One piece must locate the drive, cell and board inside a toy ball. Datum: ball centre, z along the axle.

- Shells: inside radius 24. They clamp at z = ±0.8 with three 1.7 mm screws at radius 19.8 (60, 180, 300°), where the +z shell has 6.3 mm bosses and the −z one 1 mm ribs; +z has another 1 mm rib at 0°.
- N20 motor: (11.5, 0), face at z = 0.8, 4 mm boss, M1.6 holes at y = ±4.5, screw heads 1.3 mm high.
- Gear pins, 1.5 mm: (7.67, 6.80) and (−0.80, 9.16); gears start at z = −2.4 and −5.0.
- Shaft bush, 4.5 x 3 mm: on the axis, outer face at z = −4.4. A 2 mm anvil must reach the shaft from +z.
- Cell, 20 x 31.5 x 6 mm: centred at x = −5.3.
- Board: underside at z = 8.6, screws at (8.8, ±10.5).
- Gear cover: seats at z = −12.1, 1.7 mm screws at (−10, 4) and (11.5, −8.6).

The bush sees 6 N sideways. 200,000 a year.

So many levels and positions in one piece call for an injection moulding. Loads are small, so ABS serves, and it takes thread-forming screws well.

The web is 1.6 mm thick, stiffened by a rim 4.4 mm high. Gaps in the rim fit the shells' ribs and set their angle.

On the motor side a cradle 6 mm high holds the can. The motor's boss sits in a 4.04 mm bore, which centres it within 0.02 mm for the gears. The screw heads are sunk 0.3 mm and so clear the first gear by 0.6 mm. Two posts carry the board, and four rests support its edge and also fence the cell.

On the gear side, bosses hold the pins in blind bores 2.0 and 4.6 mm deep. The bush sits against a shoulder, and its 3 mm hole goes right through for the anvil. All three bores are formed in one mould half, so mismatch at the parting can't shift these three centres. Two tall posts take the cover, and a low rib round the gears locates it.

The part in FreeCAD (millimetres):

```python
"""Plate."""

import math

import FreeCAD as App
import Part
from FreeCAD import Vector

CORE_DRAFT = 0.6  # degrees, on ribs, bosses and bores
PLAY = 0.2  # between moulded pieces that run
PRESS = 0.012  # a light fit that only centres: the gear cover keeps the pins in, and a collar on the shaft keeps the bush in
LEAD_IN = 0.3
ROOT_R = 0.3  # in the inside corners of mouldings
BUSH_D = 4.5
BUSH_L = 3
BUSH_BOSS_D = 6.8
SCREW_HEAD_D = 3.2
PILOT_D = 1.3
PILOT_L = 5.6
SCREW_HOLE_D = 2
POST_D = 3.6
SCREW_CIRCLE_R, SCREW_ANGLES = 19.8, (60, 180, 300)
GROOVE_W = 3.8
GROOVE_WALL = 1.25
RIB = 1
PLATE_R, PLATE_HALF, RIM_HALF = 23.75, 0.8, 2.2
MOTOR_X = 11.5
MOTOR_D = 12
MOTOR_FLATS = 10
MOTOR_BOSS_D = 4
MOTOR_HOLES = [(0, -4.5), (0, 4.5)]
MOTOR_SCREW_D = 1.6
MOTOR_SCREW_Z = 0.3 - PLATE_HALF  # the heads are sunk, to clear the first gear
MOTOR_BOSS_PLAY = 0.04
CRADLE_H = 6
CELL_W = 20
CELL_L = 31.5
CELL_X = -5.3
BOARD_Z = 8.6
BOARD_POSTS = [(8.8, 10.5), (8.8, -10.5)]
MODULE = 0.4
SHIFT = 0.4
STAGES = (9, 30), (10, 34), (10, 36)  # teeth of pinion and wheel, from the motor on
CENTRES = [MODULE * (pinion + wheel) / 2 for pinion, wheel in STAGES]
SECOND_ANGLE = 95
FIRST_Z = -2.4, -4.4, -7.6  # wheel face, step, pinion end
SECOND_Z = -5, -7.4, -11.4
OUTPUT_Z = -8, -11.2, -11.9  # wheel face, other face, hub end
PIN_D = 1.5
PIN_BOSS_D = 3.6
BORE_FLOOR_Z = -0.2  # of the blind bores in the plate
COVER_Z = OUTPUT_Z[2] - PLAY
COVER_POSTS = [(-10, 4), (MOTOR_X, -8.6)]
SHAFT_HOLE_D = 3


def polar(radius, angle):
    return radius * math.cos(math.radians(angle)), radius * math.sin(math.radians(angle))


def bearing(start, end):
    return math.degrees(math.atan2(end[1] - start[1], end[0] - start[0]))


def first_gear_centre():
    """Where the first gear meshes with both the motor's pinion and the second gear."""
    span = math.dist(MOTOR_AT, SECOND_AT)
    corner = math.degrees(math.acos((CENTRES[0] ** 2 + span**2 - CENTRES[1] ** 2) / (2 * CENTRES[0] * span)))
    x, y = polar(CENTRES[0], bearing(MOTOR_AT, SECOND_AT) - corner)
    return MOTOR_X + x, y


MOTOR_AT, SECOND_AT = (MOTOR_X, 0), polar(CENTRES[2], SECOND_ANGLE)
FIRST_AT = first_gear_centre()
MOTOR_SCREWS = [(MOTOR_X + x, y) for x, y in MOTOR_HOLES]
SHELL_SCREWS = [polar(SCREW_CIRCLE_R, angle) for angle in SCREW_ANGLES]


def placed(solid, *places):
    """Copies of a solid, moved to (x, y) places."""
    return [solid.translated(Vector(x, y, 0)) for x, y in places]


def turned(*points):
    """A solid of revolution about z through (radius, z) points."""
    outline = Part.makePolygon([Vector(r, 0, z) for r, z in points + points[:1]])
    return Part.Face(outline).revolve(Vector(0, 0, 0), Vector(0, 0, 1), 360)


def post(d, tip, root, draft=CORE_DRAFT):
    """A boss or a core pin on the z axis, d across at its tip."""
    return turned((0, tip), (d / 2, tip), (d / 2 + abs(root - tip) * math.tan(math.radians(draft)), root), (0, root))


def bore(d, floor, mouth, draft=0):
    """A hole on the z axis with a lead-in at its mouth."""
    way, r = math.copysign(1, mouth - floor), d / 2 + abs(mouth - floor) * math.tan(math.radians(draft))
    return turned((0, floor), (d / 2, floor), (r, mouth - way * LEAD_IN), (r + LEAD_IN / 2, mouth), (0, mouth))


def drafted(outline, more, root, tip, draft=CORE_DRAFT):
    """An outline, so much further out at z = root, drawn out to z = tip with draft."""
    inset = abs(tip - root) * math.tan(math.radians(draft))
    return Part.makeLoft([outline(more, root), outline(more - inset, tip)], True, True)


def pad(w, h, at=(0, 0)):
    def outline(more, z):
        x, y = w / 2 + more, h / 2 + more
        corners = [(-x, -y), (x, -y), (x, y), (-x, y), (-x, -y)]
        return Part.makePolygon([Vector(at[0] + dx, at[1] + dy, z) for dx, dy in corners])

    return outline


def grown(size, depth, draft=CORE_DRAFT):
    """The width at the root of what is size wide at its tip."""
    return size + 2 * depth * math.tan(math.radians(draft))


def normal_at(face, point):
    return face.normalAt(*face.Surface.parameter(point))


def inside_corners(part):
    """The sharp inside edges of a moulding, but for the floors of small bores."""
    found = []
    for edge in part.Edges:
        pair = part.ancestorsOfType(edge, Part.Face)
        at = edge.valueAt((edge.FirstParameter + edge.LastParameter) / 2)
        first, second = normal_at(pair[0], at), normal_at(pair[-1], at)
        if first.dot(second) >= 0.7:
            continue
        curve = edge.Curve
        in_bore = isinstance(curve, Part.Circle) and edge.isClosed() and curve.Radius < 3.5 and (first + second).dot(curve.Center - at) > 0
        if not in_bore and part.isInside(at + (first - second) * 0.02, 1e-6, False):
            found.append(edge)
    return found


def bush_seat(mouth, end):
    """A seat for a bush with its shoulder, and the shaft's way beyond it."""
    shoulder = mouth + math.copysign(BUSH_L, end - mouth)
    return [bore(BUSH_D - PRESS, shoulder, mouth), post(SHAFT_HOLE_D, end, shoulder)]


def can(more, root, tip, draft=CORE_DRAFT):
    """The motor's can with its two flats, so much further out at z = root, with draft."""
    barrel = post(grown(MOTOR_D + 2 * more, -abs(tip - root), draft), tip, root, draft)
    flats = drafted(pad(MOTOR_FLATS, 2 * MOTOR_D), more, root, tip, draft)
    return barrel.common(flats).translated(Vector(MOTOR_X, 0, 0))


def gear_outline(more, z):
    """The line round the gears and the cover's posts, and so much further out."""
    room = [MODULE * (wheel / 2 + 1 - SHIFT) + 0.7 for _, wheel in STAGES]
    circles = [(FIRST_AT, room[0]), (SECOND_AT, room[1]), (COVER_POSTS[0], 4.4), ((0, 0), room[2]), (COVER_POSTS[1], 4.4)]
    pairs = list(zip(circles, circles[1:] + circles[:1]))
    normals = [bearing(a, b) - math.degrees(math.acos((ra - rb) / math.dist(a, b))) for (a, ra), (b, rb) in pairs]

    def rim(at, r, angle):
        x, y = polar(r + more, angle)
        return Vector(at[0] + x, at[1] + y, z)

    edges = []
    for k, (this, following) in enumerate(pairs):
        start, sweep_by = normals[k - 1], (normals[k] - normals[k - 1]) % 360
        edges.append(Part.Arc(*[rim(*this, start + sweep_by * f) for f in (0, 0.5, 1)]).toShape())
        edges.append(Part.LineSegment(rim(*this, normals[k]), rim(*following, normals[k])).toShape())
    return Part.Wire(edges)


def gap(width, z, angle):
    """A cutter for a gap in the rim, from z up."""
    box = Part.makeBox(4, width, RIM_HALF, Vector(PLATE_R - 2, -width / 2, z))
    return box.rotated(Vector(0, 0, 0), Vector(0, 0, 1), angle)


rim = [(PLATE_R - RIB, RIM_HALF), (PLATE_R - LEAD_IN, RIM_HALF), (PLATE_R, RIM_HALF - 2 * LEAD_IN)]
rest, cradle_top = grown(RIB, BOARD_Z), PLATE_HALF + CRADLE_H
rests = [pad(rest, 4, at=(CELL_X - CELL_W / 2 - 1.1, y)) for y in (-7, 7)]
rests += [pad(5, rest, at=(-8.5, -CELL_L / 2 - 1.1)), pad(4, rest, at=(0, CELL_L / 2 + 1.1))]

plate = turned((0, PLATE_HALF), (PLATE_R - RIB, PLATE_HALF), *rim, *[(r, -z) for r, z in rim[::-1]], (PLATE_R - RIB, -PLATE_HALF), (0, -PLATE_HALF))
# The seam of the rim lies in a gap
plate = plate.rotated(Vector(0, 0, 0), Vector(0, 0, 1), SCREW_ANGLES[0])

# Gaps in the rim clock the two shells
gaps = [gap(GROOVE_W + 2 * GROOVE_WALL + 2 * PLAY, PLATE_HALF, angle) for angle in SCREW_ANGLES]
gaps.append(gap(RIB + 2 * PLAY, PLATE_HALF, 0))
gaps += [gap(RIB + 2 * PLAY, -PLATE_HALF - RIM_HALF, angle) for angle in SCREW_ANGLES]
plate = plate.cut(gaps).removeSplitter()

# Motor side: cradle, posts for the board, and rests that also fence the cell
plate = plate.fuse(can(RIB + 0.2, PLATE_HALF, cradle_top))
plate = plate.cut(can(0.12, cradle_top, PLATE_HALF))
plate = plate.cut(can(0.12 + LEAD_IN / 2, cradle_top, cradle_top - LEAD_IN, 30))
plate = plate.cut(placed(bore(MOTOR_BOSS_D + MOTOR_BOSS_PLAY, -PLATE_HALF, PLATE_HALF), MOTOR_AT))
plate = plate.fuse(placed(post(POST_D, BOARD_Z, PLATE_HALF), *BOARD_POSTS))
plate = plate.cut(placed(bore(PILOT_D, BOARD_Z - PILOT_L, BOARD_Z, CORE_DRAFT), *BOARD_POSTS))
plate = plate.fuse([drafted(outline, 0, PLATE_HALF, BOARD_Z) for outline in rests])

# Gear side: the cover's pilot rib and posts, the pins' bosses and the shaft's bearing
plate = plate.fuse(drafted(gear_outline, 0.05, -PLATE_HALF, -PLATE_HALF - RIB, 5))
plate = plate.cut(drafted(gear_outline, -RIB, -PLATE_HALF - RIB, -PLATE_HALF, 5))
plate = plate.fuse(placed(post(POST_D, COVER_Z, -PLATE_HALF), *COVER_POSTS))
plate = plate.cut(placed(bore(PILOT_D, COVER_Z + PILOT_L, COVER_Z, CORE_DRAFT), *COVER_POSTS))
for at, face in ((FIRST_AT, FIRST_Z[0]), (SECOND_AT, SECOND_Z[0])):
    plate = plate.fuse(placed(post(PIN_BOSS_D, face + PLAY, -PLATE_HALF), at))
    plate = plate.cut(placed(bore(PIN_D - PRESS, BORE_FLOOR_Z, face + PLAY), at))
plate = plate.fuse(post(BUSH_BOSS_D, FIRST_Z[1], -PLATE_HALF))
# The shaft's bore goes right through, so that an anvil backs the shaft while its hub is pressed on
for tool in bush_seat(FIRST_Z[1], PLATE_HALF):
    plate = plate.cut(tool)
plate = plate.cut([Part.makeCylinder(SCREW_HOLE_D / 2, 2 * PLATE_HALF, Vector(x, y, -PLATE_HALF)) for x, y in SHELL_SCREWS])

plate = plate.removeSplitter().Solids[0]
plate = plate.makeFillet(ROOT_R, inside_corners(plate))

for x, y in MOTOR_SCREWS:
    base = Vector(x, y, -PLATE_HALF)
    plate = plate.cut(Part.makeCylinder((MOTOR_SCREW_D + PLAY) / 2, 2 * PLATE_HALF, base))
    plate = plate.cut(Part.makeCylinder((SCREW_HEAD_D + LEAD_IN) / 2, MOTOR_SCREW_Z + PLATE_HALF, base))

result = plate
Part.show(result)
```
